A spring can on a robot arm swings through about 41° on two fixed steel pins, and each pin needs a bearing in the can's wall. The pin is 49.92 mm across and reaches 23 mm in past the can's outer face. Its seat in the can is a 58 H7 bore, 25 mm deep from that face. The fixed cheek beside the can stands 2 mm off the face, and the can must not rub on it or wander between its two cheeks.

The springs pull with up to 23 kN, shared by the two pins. Grease arrives through a hole in the pin, 12 mm in from the face. The place is dusty and the movement slow, and 6,000 pieces are needed a year.

Slow swinging under load with grease suits a plain bearing. I turn it from phosphor bronze bar, which runs well on a steel pin.

The sleeve is 24 mm long and has a 50 mm bore. Over the 23 mm that the pin reaches, the pressure in a smooth bore would be 11,500 / (50 × 23) = 10 MPa, low for greased bronze. The outside is 58.06 mm, a press fit in the 58 mm seat. Pressing closes the bore by up to 0.06 mm, which still leaves it free on the 49.92 mm pin.

The springs' pull turns with the can, so the same patch of bronze is always pressed on the pin, and a smooth bore would lead no grease into it. So a ring groove 4 mm wide and 1 mm deep runs round the bore, centred 12 mm in from the can's face, where the pin's hole feeds it. Its edges are chamfered by 0.4 mm, which makes its mouth 4.8 mm wide. The pressure rises to 11,500 / (50 × 18.2) = 13 MPa, which is still low.

A collar of 68 mm, 1.7 mm thick, lies on the can's face. It fills most of the 2 mm gap, so bronze meets the cheek and the can floats only 0.3 mm on each side. The sleeve stops 1 mm short of the seat's floor, so the collar always seats first. Small 0.4 mm chamfers lead it into the bore.

CAD program (FreeCAD, mm):

```python
"""Trunnion bush."""

import FreeCAD as App
import Part
from FreeCAD import Vector

PRESS = 0.03        # press allowance on the bush's radius
LEAD = 0.4          # lead-in chamfer

TRUNNION_D = 50
BUSH_D = 58
BUSH_LENGTH = 26
FLANGE_D = 68
FLANGE_TOP = 1.7
GREASE_GROOVE = (TRUNNION_D + 2, -14, -10)      # diameter, from, to; the hole in the pin feeds it

bore = TRUNNION_D / 2
body = BUSH_D / 2 + PRESS
flange = FLANGE_D / 2
bottom = 2 - BUSH_LENGTH
groove = GREASE_GROOVE[0] / 2
groove_from, groove_to = GREASE_GROOVE[1:]

# (radius, level), with a lead-in on each standing edge
profile = [
    # outside, going up
    (body - LEAD, bottom),
    (body, bottom + LEAD),
    (body, 0),
    (flange - LEAD, 0),
    (flange, LEAD),
    (flange, FLANGE_TOP - LEAD),
    (flange - LEAD, FLANGE_TOP),
    # inside, going down
    (bore + LEAD, FLANGE_TOP),
    (bore, FLANGE_TOP - LEAD),
    (bore, groove_to + LEAD),
    (bore + LEAD, groove_to),
    (groove, groove_to),
    (groove, groove_from),
    (bore + LEAD, groove_from),
    (bore, groove_from - LEAD),
    (bore, bottom + LEAD),
    (bore + LEAD, bottom),
]

points = [Vector(r, 0, z) for r, z in profile]
face = Part.Face(Part.makePolygon(points + points[:1]))

result = face.revolve(Vector(0, 0, 0), Vector(0, 0, 1), 360)
Part.show(result)
```
